Where a robot's legs meet its red base, the front needs a white kneecap piece that lies on the base like a second skin.

Heights are above the floor, widths from the middle.

- It is bonded to the front of the base shell, a double-curved surface that leans back: from 246 mm ahead of the axle at height 405 to 180 mm ahead at height 480.
- The leg column stands on the base at height 494; the cover must end just below it.
- A red panel about 46 mm to each side comes down between the legs. Its colour should run on into the base, so the cover leaves the middle open at the top.
- The shin covers' inner edges lie 163 to 167 mm out; leave a visible gap.
- No load but knocks from shoes. Wiped daily.
- Quantity: 100 a year.

This piece has to follow a double-curved shell closely, with a swept lower edge and a notch. Sintered PA12 gives that straight from the shell's surface, without a tool, and takes smoothing and paint.

Its inner face runs 0.15 mm off the shell, which is the glue's thickness, and the skin is 3 mm thick, enough for shoe knocks since the shell backs it everywhere. The sides end 159 mm out. At the lower corners the shin covers' faces begin 165 mm out, but their edges are cut aslant and reach in to about 162.4 mm at the back, so the gap is about 3.4 mm there and wider above. The top is at 493.7 mm, 0.3 mm under the leg column. Sintering alone scatters by about as much, so the cover is bonded against a bar laid on the shell's flat top, with a 0.3 mm shim between them, and a high edge is sanded down before painting. Then the two don't touch.

The notch is 46 mm to each side at the top and closes in a curve at height 459, which carries the red panel's line on into the base. The lower edge rises from 408 mm in the middle to 463 mm at the sides.

CAD program (build123d, mm):

```python
"""Knee cover."""

import math
from bisect import bisect
from functools import cache
from itertools import accumulate
from build123d import *

WALL = 3
BOND = 0.15
SEAM = 0.3  # between shells that only meet
BASE_ROWS = [(40, 319, -314, 310, 4.2, 4.5, -80), (70, 323, -315, 308, 4.2, 4.5, -80), (130, 328, -312, 282, 4, 4.3, -80),
             (180, 328, -307, 252, 3.8, 4, -80), (240, 322, -301, 208, 3.6, 3.7, -76), (280, 314, -295, 174, 3.3, 3.4, -68),
             (340, 293, -279, 122, 2.9, 3.1, -56), (405, 260, -246, 77, 2.6, 2.7, -50), (449, 227, -208, 58, 2.5, 2.4, -52),
             (480, 200, -180, 53, 2.6, 2.2, -58), (505, 182, -164, 54, 2.7, 2.1, -62)]
KNEE_Z = 494
KNEE_EDGE = [(0, 408), (40, 413), (77, 428), (118, 456), (159, 463)]  # x, z of the knee cover's lower edge
KNEE_NOTCH = [(0, 459), (24, 467), (42, 484), (46, KNEE_Z - SEAM)]


def even(rows, count):
    """Rows at even steps on fair curves through the given ones."""
    steps = [math.hypot(b[0] - a[0], max(abs(v - u) for u, v in zip(a[1:5], b[1:5]))) for a, b in zip(rows, rows[1:])]
    rates = [[(v - u) / h for u, v in zip(a, b)] for a, b, h in zip(rows, rows[1:], steps)]
    inner = [[(p * k + q * h) / (h + k) for p, q in zip(a, b)] for a, b, h, k in zip(rates, rates[1:], steps, steps[1:])]
    slopes, run, out = [rates[0], *inner, rates[-1]], [0, *accumulate(steps)], []
    for i in range(count):
        s = run[-1] * i / (count - 1)
        k = min(bisect(run, s), len(steps)) - 1
        t, h = (s - run[k]) / steps[k], steps[k]
        out.append([(1 + 2 * t) * (1 - t) ** 2 * a + t * (1 - t) ** 2 * h * p + t * t * (3 - 2 * t) * b + t * t * (t - 1) * h * q
                    for a, b, p, q in zip(rows[k], rows[k + 1], slopes[k], slopes[k + 1])])
    return out


def section(z, x0, x1, y0, y1, front, back, mid, count):
    """Evenly spaced points round one section: two half superellipses that meet at the widest line."""
    points = []
    for depth, power, way in ((y1 - mid, back, 1), (y0 - mid, front, -1)):
        turns = [math.pi * (1 - math.cos(math.pi * k / 200)) / 2 for k in range(201)]
        fine = [((x0 + x1) / 2 + way * (x1 - x0) / 2 * math.copysign(abs(math.cos(t)) ** (2 / power), math.cos(t)),
                 mid + depth * abs(math.sin(t)) ** (2 / power)) for t in turns]
        run = [0, *accumulate(math.dist(a, b) for a, b in zip(fine, fine[1:]))]
        for k in range(count):
            i = bisect(run, run[-1] * k / count) - 1
            f = (run[-1] * k / count - run[i]) / (run[i + 1] - run[i])
            points.append(Vector(*(a + (b - a) * f for a, b in zip(fine[i], fine[i + 1])), z))
    return points


def body(rows, inset, levels, count):
    """A smooth solid through the rows; inset moves its skin inward along the normal."""
    rows = [r if len(r) == 8 else (r[0], -r[1], *r[1:]) for r in rows]
    rings, wires = [section(*r, count) for r in even(rows, levels)], []
    for i, ring in enumerate(rings):
        below, above, points = rings[max(i - 1, 0)], rings[min(i + 1, levels - 1)], []
        for k, p in enumerate(ring):
            normal = (ring[(k + 1) % len(ring)] - ring[k - 1]).cross(above[k] - below[k]).normalized()
            points.append(p - normal * inset)
        if i in (0, levels - 1):
            level = sum(p.Z for p in points) / len(points)
            points = [Vector(p.X, p.Y, level) for p in points]
        halves = ((points[:count + 1], 1), (points[count:] + points[:1], -1))
        wires.append(Wire([Edge.make_spline(half, [Vector(0, way * (half[1] - half[0]).length, 0), Vector(0, -way * (half[1] - half[0]).length, 0)],
                                            parameters=list(range(count + 1)), scale=False) for half, way in halves]))
    return Solid.make_loft(wires)


@cache
def base_body(inset):
    return body(BASE_ROWS, inset, 18, 18)


def both_sides(half):
    """The whole of a row of points that is symmetric about x = 0."""
    return [(-x, y) for x, y in reversed(half) if x] + list(half)


def prism(plane, curves, reach, both=False):
    """An extrusion bounded by fair curves, whose ends are joined by straight lines."""
    with BuildPart() as solid:
        with BuildSketch(plane):
            with BuildLine():
                for curve, following in zip(curves, curves[1:] + curves[:1]):
                    if len(curve) > 1:
                        Spline(*curve)
                    if curve[-1] != following[0]:
                        Line(curve[-1], following[0])
            make_face()
        extrude(amount=reach, dir=plane.z_dir, both=both)
    return solid.part


low, notch = both_sides(KNEE_EDGE), both_sides(KNEE_NOTCH)[::-1]
with BuildPart() as cover:
    add(prism(Plane.XZ.offset(100), [low, [(low[-1][0], notch[0][1])], notch, [(low[0][0], notch[0][1])]], 200))
    add(base_body(-BOND - WALL), mode=Mode.INTERSECT)
    add(base_body(-BOND), mode=Mode.SUBTRACT)

result = cover.part
```
